At the lower end of a vertical spindle, a nut sets the preload of a pair of tapered roller bearings, and a lip seal keeps the grease in. We need the piece between nut and bearing that the seal runs on. Measured down from the lower bearing's inner ring: the seal, 80 x 115 x 10 mm, sits from 2.25 to 12.25 mm, and the housing ends with it. The nut is 80 mm across and must turn clear of the housing. The shaft is 59.98 mm, then M60x2, whose thread begins 11 mm down. Seal first, then your piece, then the nut. Speed never exceeds 6 rpm; preload is a few kilonewtons. Quantity: 150 a year.

The piece does two jobs: it passes the nut's force to the bearing and gives the lip a round surface. A plain ring does both, turned from C45 tube.

It is 14 mm long. The seal ends 12.25 mm down, so the nut stays 1.75 mm clear of the housing. The bore is 60.02 mm, enough to slide over the thread's crests and still sit close on the shaft, since a loose ring would make the lip run out.

Chamfers of 0.5 mm help it enter the lip, which is already in place. At 6 rpm the rim passes the lip at 1.5 m/min, so I leave it unhardened; wear is to be checked in service. The section is 2,200 mm², so 5 kN of preload is only 2.3 MPa.

CAD program (build123d, mm):

```python
"""Seal sleeve."""

from functools import cache
from build123d import *

LEAD_IN = 0.5
BEARING_BORE = 60
SEAL_BORE = 80
SLEEVE_L = 14


def revolved(points):
    """A body of revolution about z, from (radius, z) points."""
    with BuildSketch(Plane.XZ) as section:
        Polygon(*points, align=None)
    revolve(section.sketch, Axis.Z)


def steps(outside, bore=(), c=LEAD_IN):
    """The half section of a turned piece from (diameter, from, to) steps, with a chamfer on every outside corner."""
    points = [(d / 2, z) for d, z0, z1 in outside for z in (z0, z1)]
    inner = [(d / 2, z) for d, z0, z1 in bore for z in (z0, z1)]
    low, high = outside[0][1], outside[-1][2]
    if not inner or inner[0][1] > low:
        inner = [(0, low), (0, inner[0][1] if inner else high)] + inner
    if inner[-1][1] < high:
        inner += [(0, inner[-1][1]), (0, high)]
    ring = [Vector(p) for p in points + inner[::-1]]
    section = []
    for a, p, b in zip(ring[-1:] + ring, ring, ring[1:] + ring[:1]):
        convex = p.X > 0 and (p - a).cross(b - p).Z > 0 and min((p - a).length, (b - p).length) > 1.5 * c
        section += [p + (a - p).normalized() * c, p + (b - p).normalized() * c] if convex and c else [p]
    return [(p.X, p.Y) for p in section]


def turned(outside, bore=(), c=LEAD_IN):
    revolved(steps(outside, bore, c))


@cache
def make_seal_sleeve():
    with BuildPart() as sleeve:
        turned([(SEAL_BORE, 0, SLEEVE_L)], [(BEARING_BORE + 0.02, 0, SLEEVE_L)])
    return sleeve.part


result = make_seal_sleeve()
```
